The magnets of an eight-pole rotor need a steel core to sit on, built of stacked sheets: 76 in each rotor, 76 mm long in all, 760,000 a year.

The core slides onto an 18 mm shaft with a keyway 3 mm wide, whose floor is 7.8 mm from the axis. Sixteen flat-bottomed magnets, 10.5 wide and 38 long, are glued on in two rows of eight, their undersides 13.3 mm from the axis. One row is turned 3.75° one way from the keyway's line and the other row 3.75° the other way, which calms the torque. The flux in the core is steady. Torque peaks at 8.2 N m and reverses many times a minute. The press makes one piece a stroke, and we'd rather not pay for two dies.

One die can serve both rows if the sheet isn't symmetrical. The outline is an octagon, 26.6 mm across flats, turned 3.75° from the tab in its bore. Turned over, the same sheet leans the other way, so 38 sheets each way give the 7.5° between the rows.

Each flat is about 11 mm wide and takes a 10.5 mm magnet. Since the flux is steady, plain DC01 does, 1 mm thick; electrical steel would gain nothing here.

The bore is 18.04, so the sheets thread on by hand. The tab is 2.96 wide and ends 0.1 above the keyway's floor. Its 0.04 of play would hammer as the torque reverses, so retaining compound fills it. On the bore that bond sees 8,200 / 9 = 911 N over 4,300 mm², only 0.2 MPa.

The bore and tab are pierced first, then the octagon is blanked.

The model, in CadQuery:

```python
"""Rotor lamination."""

from math import cos, radians, sin
import cadquery as cq

CORE_SEAT = 18
POLES, SKEW, CORE_AF, CORE_SHEET = 8, 7.5, 26.6, 1
TAB_W = 3
TAB_TIP = 7.9
TAB_R = 0.4
TAB_PLAY = 0.04


def polar(r, angle):
    return r * cos(radians(angle)), r * sin(radians(angle))


def core_outline():
    """Corners of the rotor's octagon. It stands half the skew off the tab, so that a lamination turned over gives the other row."""
    return [polar(CORE_AF / 2 / cos(radians(180 / POLES)), SKEW / 2 + 360 / POLES * (k + 0.5)) for k in range(POLES)]


tab = (
    cq.Workplane("XY")
    .box(TAB_W - TAB_PLAY, 2, CORE_SHEET, centered=(True, False, False))
    .edges("|Z")
    .fillet(TAB_R)
    .translate((0, TAB_TIP, 0))
)

lamination = (
    cq.Workplane("XY")
    .polyline(core_outline())
    .close()
    .extrude(CORE_SHEET)
    .edges("|Z")
    .fillet(0.5)
    .faces(">Z")
    .workplane(origin=(0, 0, CORE_SHEET))
    .hole(CORE_SEAT + TAB_PLAY)
    .union(tab)
)

result = lamination
```
